A docking grapple is steered by a robot arm that may arrive a few millimetres off. Two pins must centre it, then carry the joint's twist. Sixteen pins a year.

Take z = 0 at the nose's front face, positive toward the port.

- Nose: an aluminium floor 10 thick with 14 mm reamed holes, 75 either side of the axis. The back is open to a screwdriver.
- Port: 16 mm holes whose mouths lie at z = 1 when docked. Something solid closes them at z = 30.
- Three hooks stand 26 mm ahead of the nose as it comes in, and their opening, level with the mouths of the 16 mm holes, has 2 mm of play all round. By the time they reach it, the pins must have centred the grapple to within that play.

It should catch from at least 4 mm off. Twist: 790 N m, shared by the pair. Sand gets everywhere, and docking is frequent.

Frequent docking in sand means wear and no lubrication, so I turn the pin from 304 stainless, which needs no coating that could rub off.

It stands 29.5 out of the nose, half a millimetre short of the closed end of its hole. The last 5 mm taper from 15.9 to 7, so the tip finds a 16 mm hole from 4.5 off. The tip leads the hooks by 3.5 mm. When they arrive, the taper in the hole's mouth is 13.2 thick, which leaves 1.4 mm of error, inside the 2 mm of play.

A 13.96 shank, 9.8 long, fits the reamed hole, and the 15.9 body forms a shoulder on the nose's face. An M6 thread in the back lets a screw and washer pull that shoulder tight.

Each pin takes 790 / 0.15 = 5.3 kN in shear. At the face, the shank less its thread has 125 mm², so 42 MPa.

CAD program (CadQuery, mm):

```python
"""Guide pin. Its tapered nose has centred the grapple to within the hooks' play before they reach the port; the pair carries the joint's torque.
z = 0 is the nose's front face, as in the brief, but here z runs the other way: the port lies toward -z"""

import cadquery as cq

PITCH = 1  # M6
SLIP = 0.04  # taken off a spigot that slides in or is bonded
GUIDE_D = 16
GUIDE_SEAT = 14
GUIDE_LENGTH = 29.5
GUIDE_TAPER = 5

seat_r = (GUIDE_SEAT - SLIP) / 2
guide_r = (GUIDE_D - 0.1) / 2

part = (
    cq.Workplane("XZ")
    .polyline([
        (0, 9.8), (seat_r, 9.8), (seat_r, 0), (guide_r, 0), (guide_r, GUIDE_TAPER - GUIDE_LENGTH),
        (7 / 2, -GUIDE_LENGTH), (0, -GUIDE_LENGTH),
    ])
    .close()
    .revolve(360, (0, 0, 0), (0, 1, 0))
    .faces(">Z").edges().chamfer(0.5)
)

# Blind thread, drilled three pitches deeper.
result = (
    part.faces(">Z")
    .workplane(origin=(0, 0, 9.8))
    .cboreHole(6 - PITCH, 6, 12, depth=12 + 3 * PITCH)
)
```
